This fitting is the root of a robot butterfly's hindwing: it swings on a fixed pin, holds the wing's rods, and rests on a stop when air lifts the wing.

Datum: the hinge axis; s outward, z up, y back from the face out of which the pin stands.

- Pin: 3 mm carbon, 36 mm long, with a 5 mm collar fitted at its end.
- A return spring fills the first 5.4 mm of the pin. Its upper leg pushes up at s = 8 to 13, y = 5, z = 2.65, with up to 4 N.
- Stop pad: s = −14.5 to −9.5, y = −5 to 0, top at z = 2.65.
- Edge rod, 1.2 mm, both ends at z = 5.4: from (39, 21) straight outward, and from (25, 26) at 65° to the rear.
- Rear rib, 2 mm: from (32, 26), z = 5, at 60°.
- Spar, 2 mm: from (26, 16), z = 7.1, at 39°.
- Lift turns the wing by 0.19 N m about the pin.
- Runs dry, 1.5 beats a second; 10 a year and 10 mirrored.

The lift works on a long wing but is stopped 12 mm from the hinge, so the stop sees 190 / 12 = 16 N. That force shapes the hub.

A finger 5 mm wide and 4 mm thick reaches forward over the pad. At its root the stress is 16 × 8.5 / 13.3 = 10 MPa, low for PA12. A bar joins it to the bearing, and on the other side ends in a lug that sits on the spring's leg. From the bearing, a beam 5 mm thick leads out to the spar and rear rib, which bring in the lift. A 1.6 mm web ties in the edge rod's sockets.

The bearing is 24.4 mm long, nearly all the pin that spring and collar leave free, to keep the wing from rocking. It is drilled to 3.3 mm and runs nylon on carbon without grease. The rod sockets are 10 to 16 mm deep and drilled too. So many angles at this volume make it a powder print.

CAD program (CadQuery, mm):

```python
"""Left hindwing hub. The hindwing's bearing on its hinge pin, with sockets for its edge rod, spar and rear rib, its stop finger and the lug for its spring.

x is the brief's s; the face out of which the pin stands, the brief's y = 0, lies here at y = 240.
"""

import math
import cadquery as cq

CLOTH = 0.08
FORE_SKIN_Z, HIND_SKIN_Z = 2, 6  # underside of the cloth above the wing's hinge
GLUE_GAP = 0.1
EYE_PLAY = 0.3
SLEEVE_WALL, LEAD_IN, PRINT_UNDER = 1.2, 0.3, 0.05  # sockets and eyes are printed so much under size, and drilled


class Seat:
    """The end of a rod in its socket: where it lies, the way the rod leaves, the rod's diameter and the socket's depth."""

    def __init__(self, s, y, z, angle, d, depth=0):
        self.s, self.y, self.z = s, y, z
        self.d, self.depth = d, depth
        self.way = cq.Vector(math.cos(math.radians(angle)), math.sin(math.radians(angle)), 0)

    def at(self, run=0.0):
        return cq.Vector(self.s, self.y, self.z) + self.way * run

    def plane(self, run=0.0):
        return cq.Plane(origin=self.at(run), xDir=(0, 0, 1), normal=self.way)


def under(skin_z, s, y, angle, d, depth=0):
    """The seat of a rod that lies against the underside of a skin."""
    return Seat(s, y, skin_z - d / 2, angle, d, depth)


def over(skin_z, s, y, angle, d, depth=0):
    """The end of a rod that lies on the back of a skin."""
    return Seat(s, y, skin_z + CLOTH + d / 2, angle, d, depth)


ROOT_ROD = under(FORE_SKIN_Z, 24, -8, 90, 4, 22)
HIND_FRONT, HIND_REAR = under(HIND_SKIN_Z, 39, 261, 0, 1.2, 10), under(HIND_SKIN_Z, 25, 266, 65, 1.2, 10)
REAR_RIB = under(HIND_SKIN_Z, 32, 266, 60, 2, 14)
HIND_SPAR = over(HIND_SKIN_Z, 26, 256, 39, 2, 16)
HINGE_PIN = Seat(ROOT_ROD.s, 228, ROOT_ROD.z, 90, 3, 12)
EYE_D = 6.2
EYE_Y = (245.6, 270)
HIND_BAR_Y, HIND_BAR_T, HIND_WEB_T = (246, 252), 4, 1.6
HIND_BEAM, HIND_BEAM_T = [(4, 248), (14, 248), (28, 256), (36, 266), (36, 272), (27, 267), (4, 257)], 5  # from the bearing to the sockets of spar and rear rib
FINGER_S, FINGER_W, FINGER_Y = -12, 5, 235  # the hindwing's stop, inboard of its hinge
SPRING_WIRE = 0.7
SPRING_R = 2.3
SPRING_SEAT = SPRING_R + SPRING_WIRE / 2
LUG_S = (8, 14)
LUG_L = 3.5


def rod(plane, d, length):
    return cq.Workplane(plane).circle(d / 2).extrude(length)


def lead_in(mouth, inward, d):
    """A countersink that narrows inward from a mouth."""
    return cq.Workplane(obj=cq.Solid.makeCone(d / 2 + LEAD_IN, d / 2, LEAD_IN, mouth, inward))


def sleeve(seat):
    return rod(seat.plane(-SLEEVE_WALL), seat.d + 2 * SLEEVE_WALL, seat.depth + SLEEVE_WALL)


def cut_socket(body, seat, gap=GLUE_GAP):
    d = seat.d + gap - PRINT_UNDER
    body = body.cut(rod(seat.plane(), d, seat.depth + SLEEVE_WALL))
    return body.cut(lead_in(seat.at(seat.depth), seat.way * -1, d))


def cut_through(body, seat, gap):
    """A hole through a sleeve that has the seat's depth, with a lead-in at each end."""
    return cut_socket(body, seat, gap).cut(lead_in(seat.at(), seat.way, seat.d + gap - PRINT_UNDER))


def plate(points, z, thickness):
    return cq.Workplane("XY", origin=(0, 0, z - thickness / 2)).polyline(points).close().extrude(thickness)


def hinge_bore(span):
    return Seat(0, span[0], 0, 90, HINGE_PIN.d, span[1] - span[0])


HIND_SEATS = (HIND_FRONT, HIND_SPAR, REAR_RIB, HIND_REAR)

web = [p.toTuple()[:2] for p in (HIND_SPAR.at(), HIND_FRONT.at(), *(seat.at(seat.depth - 2) for seat in (HIND_FRONT, REAR_RIB, HIND_REAR)), HIND_REAR.at())]

# the slanting web from the bearing up to the beam
bearing_web = (
    cq.Workplane("XZ", origin=(0, HIND_BAR_Y[0], 0))
    .center(LUG_S[0] / 4, HIND_FRONT.z / 2)
    .slot2D(
        math.hypot(LUG_S[0] / 2, HIND_FRONT.z) + HIND_WEB_T,
        HIND_WEB_T,
        math.degrees(math.atan2(HIND_FRONT.z, LUG_S[0] / 2)),
    )
    .extrude(HIND_BAR_Y[0] - HIND_BEAM[-1][1])
)

# the bar with the stop finger at one end and the spring's lug at the other
bar = (
    cq.Workplane("XY", origin=(0, 0, SPRING_SEAT))
    .polyline([
        (FINGER_S - FINGER_W / 2, FINGER_Y),
        (FINGER_S + FINGER_W / 2, FINGER_Y),
        (FINGER_S + FINGER_W / 2, HIND_BAR_Y[0]),
        (LUG_S[0], HIND_BAR_Y[0]),
        (LUG_S[0], HIND_BAR_Y[0] - LUG_L),
        (LUG_S[1], HIND_BAR_Y[0] - LUG_L),
        (LUG_S[1], HIND_BAR_Y[1]),
        (FINGER_S - FINGER_W / 2, HIND_BAR_Y[1]),
    ])
    .close()
    .extrude(HIND_BAR_T)
)

hub = (
    rod(hinge_bore(EYE_Y).plane(), EYE_D, EYE_Y[1] - EYE_Y[0])
    .union(bearing_web)
    .union(plate(HIND_BEAM, SPRING_SEAT + HIND_BEAM_T / 2, HIND_BEAM_T))
    .union(plate(web, REAR_RIB.z, HIND_WEB_T))
    .union(bar)
)
for seat in HIND_SEATS:
    hub = hub.union(sleeve(seat))
hub = cut_through(hub, hinge_bore(EYE_Y), EYE_PLAY)
for seat in HIND_SEATS:
    hub = cut_socket(hub, seat)

result = hub
```
